Two thin half-shells form a rigid sail and meet edge to edge at its front. They are 1.2 mm thick, too thin to hold by their edges. This part ties them together from inside.

Datum: mast axis; x aft, z up from the deck (mm).

- The sail is a symmetrical NACA section. Front edge / rear edge: -83 / 206 at z = 114 (48 thick); then, 15% thick, -117 / 400 at 290, -119 / 402 at 695, -105 / 367 at 1,100 and -77 / 297 at 1,504. It is smooth above 290 and straight below.
- End ribs leave z = 120 to 1,492 free.
- Five ribs between them stand 2.5 inside the sail's surface ahead of x = -61, and fill it behind.
- Bond lines are 0.15.
- Wind load: about 200 Pa on the skin.
- Sun, rain and heat. It is fitted from ahead, over the ribs. Ten a year.

A gap of 2.5 mm, less the skin and two bond lines, leaves 1 mm. The strip is therefore a 1 mm strap folded round the inside of the front edge, with its outer face 1.35 mm under the sail's surface.

It reaches back to x = -62, just ahead of the step in the ribs. Each shell then has a lap that, measured round the curve, is some 21 mm wide at the top and up to 67 mm in the broad middle, in place of a 1.2 mm edge. At 200 Pa that bond is barely loaded; what the lap mostly buys is resistance to peeling and knocks.

ASA stands heat and sun, and the sheet is vacuum-formed over a raised tool. The section opens toward the rear all the way up, so the strip comes off the tool forwards and later slides over the ribs the same way. It ends 0.15 mm from each end rib, for adhesive.

CAD program (build123d, mm):

```python
"""Leading strip."""

import functools
from build123d import *

HALF_BEAM = 150
GLUE = 0.15  # bond line between a shell and what is bonded into it
HEAVY_PLY = 12
THIN_PLY = 6
WING_FOOT, WING_KNEE, WING_TOP, SKIN = 114, 290, 1504, 1.2
ROOT_ROW = (WING_FOOT, -83, 206, 48)  # height, leading edge, trailing edge, thickness
WING_LINES = [(WING_KNEE, -117, 400), (425, -118, 401), (695, -122, 410), (1100, -108, 374), (1370, -86, 321), (WING_TOP, -77, 297)]  # control rows
WING_THICKNESS, WING_TAIL = 0.15, 0.75  # NACA 0015, and half of its blunt trailing edge
RIB_Z = [WING_FOOT, WING_KNEE, 530, 770, 1010, 1250, WING_TOP - HEAVY_PLY]
LEAD_STRIP_X, LEAD_STRIP_T = -62, 1  # a formed strap inside the leading edge laps both skins back to here


def faired(rows, t):
    """The point at t (0 to 1) of the cubic B-spline that has these control rows."""
    spans = len(rows) - 3
    knots = [0] * 3 + [k / spans for k in range(spans + 1)] + [1] * 3
    k = min(int(t * spans), spans - 1)
    near = rows[k:k + 4]
    for step in (1, 2, 3):
        shares = [(t - knots[k + j + step]) / (knots[k + j + 4] - knots[k + j + step]) for j in range(4 - step)]
        near = [[u + s * (v - u) for u, v in zip(a, b)] for a, b, s in zip(near, near[1:], shares)]
    return near[0]


def faired_at(rows, value):
    """The same curve, where its first column has this value."""
    low, high = 0, 1
    for _ in range(40):
        middle = (low + high) / 2
        low, high = (middle, high) if faired(rows, middle)[0] < value else (low, middle)
    return faired(rows, low)


def foil_point(u, lead, trail, thickness, tail=0, inset=0):
    """A point on one side of a NACA four-digit section; u runs from the nose (0) to the tail (1)."""
    def outside(u):
        s = u * u
        return Vector(lead + (trail - lead) * s, 5 * thickness * (0.2969 * u - 0.126 * s - 0.3516 * s**2 + 0.2843 * s**3 - 0.1036 * s**4) + tail * s)

    way = (outside(u + 1e-7) - outside(u)).normalized()
    return outside(u) + Vector(way.Y, -way.X) * inset


def foil_side(z, *section, **more):
    """The starboard side of that section at height z."""
    shares = [k / 16 for k in range(17)]
    at = lambda u: foil_point(u, *section, **more) + Vector(0, 0, z)
    points = [at(u) for u in shares]
    points[0].Y = 0
    return Edge.make_spline(points, [Vector(0, at(0.001).Y * 1000), (at(1) - at(0.999)) * 1000], parameters=shares, scale=False)


def closed(side, *corners):
    points = [side @ 1, *corners, side @ 0]
    return Wire([side, *(Edge.make_line(a, b) for a, b in zip(points, points[1:]))])


def wing_row(z):
    """Leading edge, trailing edge, thickness and tail of the wing at height z."""
    _, lead, trail = faired_at(WING_LINES, max(z, WING_KNEE))
    row, share = (lead, trail, WING_THICKNESS * (trail - lead)), min((z - WING_FOOT) / (WING_KNEE - WING_FOOT), 1)
    return [*(a + share * (b - a) for a, b in zip(ROOT_ROW[1:], row)), WING_TAIL]


@functools.cache
def wing_form(inset=0):
    """The starboard half of the wing as a solid; with an inset, the room under its skin, open at the parting."""
    def section(z):
        side = foil_side(z, *wing_row(z), inset=inset)
        return closed(side, side @ 0 - Vector(0, 5) if inset else side @ 1 - Vector(0, WING_TAIL))

    foot = Solid.make_loft([section(WING_FOOT), section(WING_KNEE)])
    return foot.fuse(Solid.make_loft([section(WING_KNEE + (WING_TOP - WING_KNEE) * k / 10) for k in range(11)]))


def nose_form(inset, back=LEAD_STRIP_X, over=0):
    """The room so far under both skins, from the leading edge to back, between the end ribs and so far over at each end."""
    foot = WING_FOOT + THIN_PLY + GLUE - over
    with BuildPart() as nose:
        add(wing_form(inset))
        with Locations((back, 0, foot)):
            Box(HALF_BEAM, HALF_BEAM, RIB_Z[-1] - GLUE + over - foot, align=(Align.MAX, Align.MIN, Align.MIN), mode=Mode.INTERSECT)
        mirror(about=Plane.XZ)
    return nose.part


with BuildPart() as strip:
    add(nose_form(SKIN + GLUE))
    add(nose_form(SKIN + GLUE + LEAD_STRIP_T), mode=Mode.SUBTRACT)

result = strip.part
```
